Please design the outer wall round the rear half of a disc-shaped floor robot. Heights are from the floor, radii from the robot's vertical axis, y rearwards from the wheel axle.

- Below: the chassis rim, radius 170 to 172, top at 29.
- Inside: the deck, edge radius 158.5, from 72.6 to 75 high.
- In front: the bumper ends at y 2.5 and moves back 4 mm. Struck at one side, it rocks by 1.3° about a post on the other side, at 44 mm from the middle.
- Rear: the water tank, 230 wide, top at 58, slides out through this wall.
- Fixing: four chassis towers with tops at 62, at x ±154.5, y 27 and x ±128.5, y 90. Screws of 2.9 mm come up through them and reach 7.3 mm further. A collar on each top, 6.5 mm across inside and 1.6 mm high, centres the boss that stands there.

Blower air arrives on the left from a 24 × 23 mm duct, centred at y 71, height 39. Both flanks should look alike. The outside may reach radius 175 and height 82. People lift the robot by it. 60,000 a year.

The wall has to close the body, let air out and leave the tank a way through, so I make it one ABS moulding. It is 2.1 mm thick at the chassis rim and 3.2 mm at the shoulder. The rim slopes inward to the deck, and a 2.2 mm flange runs on beneath the deck's edge and carries the four screw bosses.

It starts at y 8, so 1.5 mm remains when the bumper is fully back. When it is struck at one side, its end there is 216 mm sideways from the post about which it rocks and goes back 216 × sin 1.3° = 4.9 mm; 0.6 mm remains. The tank's opening ends at 58.3, which is 0.3 mm over the tank.

Each flank has seven staggered rows of six or seven slots, 45 in all. At about 19 mm² each they give 860 mm², against 560 mm² at the duct's end. All slots run straight sideways rather than radially, so one slide per flank can form them.

The part in CadQuery (millimetres):

```python
"""Rear wall."""

import math
import cadquery as cq

SIDES = (1, -1)  # left, right
WALL = 2.4
SLIGHT = 0.6
PLAY = 0.3  # between mouldings that move on each other
PILOT = 2.3
BOSS = 6.2
BODY_R = 172.5
RIM_Z = 80
SHOULDER_Z = 76.5
SEAM_Z = 29
SEAM_R, SEAM_INNER_R, SHOULDER_INNER_R = 172, 169.9, 169.3
RIM_LAND = (168.3, 170)
BELLY_Z = 10
FLOOR_T = 3
FLOOR_Z = BELLY_Z + FLOOR_T
REAR_Y = 8
TOWER_Z = 62  # where the upper shells meet their screw towers
VENT_ROWS, VENT_TOP_Z, VENT_ROW_PITCH, VENT_HEIGHT = 7, 61.5, 4.7, 2.2
VENT_MIDDLE, VENT_PITCH, VENT_ANGLE = 22, 4.5, 3.3  # degrees behind the axle
WALL_FLANGE_R, WALL_FLANGE_Z = 150, 70.4
WALL_TOWERS = [(s * x, y) for s in SIDES for x, y in ((154.5, 27), (128.5, 90))]
DECK_Z = 75
DECK_REAR_R = 158.5
CEILING_Z = DECK_Z - WALL
TANK_X = 115
TANK_Z = (FLOOR_Z, 58)


def tan(angle):
    return math.tan(math.radians(angle))


def polar(r, angle):
    return r * math.cos(math.radians(angle)), r * math.sin(math.radians(angle))


def pegs(places, d, z0, z1, draft):
    """Round prisms drawn up from z0, d across there; they narrow on the way by the draft."""
    h = z1 - z0
    peg = cq.Solid.makeCone(d / 2, d / 2 - h * tan(draft), h)
    return cq.Workplane("XY", origin=(0, 0, z0)).pushPoints(places).eachpoint(lambda loc: peg.moved(loc), True)


def rim_section():
    return [(RIM_LAND[0] + 0.4, RIM_Z - 2.3), (SHOULDER_INNER_R, SHOULDER_Z - 0.4), (SEAM_INNER_R, SEAM_Z), (SEAM_R, SEAM_Z), (BODY_R, SHOULDER_Z), (RIM_LAND[1], RIM_Z), (RIM_LAND[0], RIM_Z)]


def end_cut(y, way, z):
    """All that lies before (way -1) or behind y, with draft to both sides of z."""
    lean = -way * 80 * tan(SLIGHT)
    points = [(y, z), (y + lean, z + 80), (way * 200, z + 80), (way * 200, z - 80), (y + lean, z - 80)]
    return cq.Workplane("YZ", origin=(-200, 0, 0)).polyline(points).close().extrude(400)


def tank_cut():
    """Room for the tank, wider towards the bottom by the draft."""
    x, z = TANK_X + 0.4, TANK_Z[1] + PLAY
    foot = x + z * tan(SLIGHT)
    return cq.Workplane("XZ").polyline([(-foot, 0), (foot, 0), (x, z), (-x, z)]).close().extrude(-200)


def vents():
    slots = cq.Workplane("YZ", origin=(120, 0, 0))
    for row in range(VENT_ROWS):
        count = 6 + row % 2
        for k in range(count):
            ends = [polar(BODY_R, VENT_MIDDLE + (k - (count - 1) / 2) * VENT_PITCH + s * VENT_ANGLE / 2)[1] for s in SIDES]
            slots = slots.moveTo(sum(ends) / 2, VENT_TOP_Z - row * VENT_ROW_PITCH).slot2D(ends[0] - ends[1], VENT_HEIGHT)
    return slots.extrude(BODY_R + 1 - 120)


inner = DECK_REAR_R + 2
section = rim_section() + [(inner + 0.1, DECK_Z + 1), (inner, CEILING_Z), (WALL_FLANGE_R, CEILING_Z), (WALL_FLANGE_R, WALL_FLANGE_Z), (inner + 2.2, WALL_FLANGE_Z), (inner + 2.3, DECK_Z - 0.4)]
side_vents = vents()

wall = (
    cq.Workplane("XZ")
    .polyline(section)
    .close()
    .revolve(180, (0, 0, 0), (0, 1, 0))
    .cut(end_cut(REAR_Y, -1, SHOULDER_Z))
    .cut(tank_cut())
    .cut(side_vents)
    .cut(side_vents.mirror("YZ"))
    .union(pegs(WALL_TOWERS, BOSS, TOWER_Z, WALL_FLANGE_Z, -SLIGHT))
    .cut(pegs(WALL_TOWERS, PILOT + 0.1, TOWER_Z, TOWER_Z + 9.2, SLIGHT))
)

result = wall
```
